- This is the line or neutral pin of a 16 A, 250 V mains plug; each plug has two, so 400,000 are needed a year.
- It enters a standard outlet contact made for a 6 x 2 mm pin, and stands 14.5 mm out of the plug's floor.
- The floor is glass-filled plastic, 2 mm thick, with a hole of 5.94 x 1.94 mm. The pin is pressed in from the cord side and must stop at the right depth.
- Unplugging drags it forward with up to 20 N. Plastic moulded behind it takes the push of plugging in.
- A stranded 1.5 mm² conductor, about 1.6 mm across, arrives on the pin's axis. There is no soldering.
- Behind the floor, it may take up 10 mm of length and 5 mm of height.
- Pins may reach 70 °C.

The pin must conduct, wear well and accept a crimp, so I use C260 brass, cold formed from 4 mm wire, tumbled and nickel plated. The wire's 12.6 mm² is close to the 12 mm² of a 6 x 2 mm blade, so forming wastes little metal.

The tip tapers to 1.4 mm over its last millimetre, to open the outlet's leaves, and its corners are rounded.

A 4 mm flange, 1.2 mm thick, stops the blade against the back of the floor. It overhangs the 2 mm blade by 1 mm on each broad face and takes the 20 N drag.

Behind it, a 3.2 mm barrel ends 8 mm from the floor. Its 1.8 mm bore, 5 mm deep, takes the strands with a little room. Crimped to 3 mm outside and 1.4 mm inside, it keeps 5.5 mm² of brass.

CAD program (CadQuery, mm):

```python
"""Blade."""

import cadquery as cq

PIN_W = 6
PIN_T = 2
CAVITY_DEPTH = 20
SHROUD_L = 22
BLADE_L, BLADE, BLADE_CORNER, TIP_L, TIP_T = 14.5, (PIN_W, PIN_T, 0.3), 1.5, 1, 1.4
FLANGE_D, FLANGE_L, TUBE_END = 4, 1.2, 8  # the flange seats on the shroud's floor
TUBE_D, TUBE_BORE, TUBE_DEPTH, TUBE_CRIMPED = 3.2, 1.8, 5, 3  # the crimp barrel for 1.5 mm2
CONDUCTOR_D = 1.4


def make_blade(length=BLADE_L, crimped=True):
    """Along z, with the seat of its flange on z = 0."""
    tip = CAVITY_DEPTH - SHROUD_L - length
    blade = (
        cq.Workplane("XY", origin=(0, 0, tip))
        .box(PIN_W, PIN_T, -tip, centered=(True, True, False))
        .edges("|Y and <Z")
        .fillet(BLADE_CORNER)
        .edges("|Z")
        .fillet(BLADE[2])
    )
    taper = (
        cq.Workplane("YZ")
        .polyline([(TIP_T / 2, tip), (PIN_T / 2, tip), (PIN_T / 2, tip + TIP_L)])
        .close()
        .extrude(PIN_W, both=True)
    )
    flange = cq.Workplane("XY").circle(FLANGE_D / 2).extrude(FLANGE_L)
    tube = cq.Workplane("XY").circle(TUBE_D / 2).extrude(TUBE_END - TUBE_DEPTH)
    barrel = (  # barrel; the crimp's indents are drawn as an even squeeze
        cq.Workplane("XY")
        .workplane(offset=TUBE_END)
        .circle((TUBE_CRIMPED if crimped else TUBE_D) / 2)
        .circle((CONDUCTOR_D if crimped else TUBE_BORE) / 2)
        .extrude(-TUBE_DEPTH)
    )
    return blade.cut(taper).cut(taper.mirror("XZ")).union(flange).union(tube).union(barrel)


result = make_blade()
```
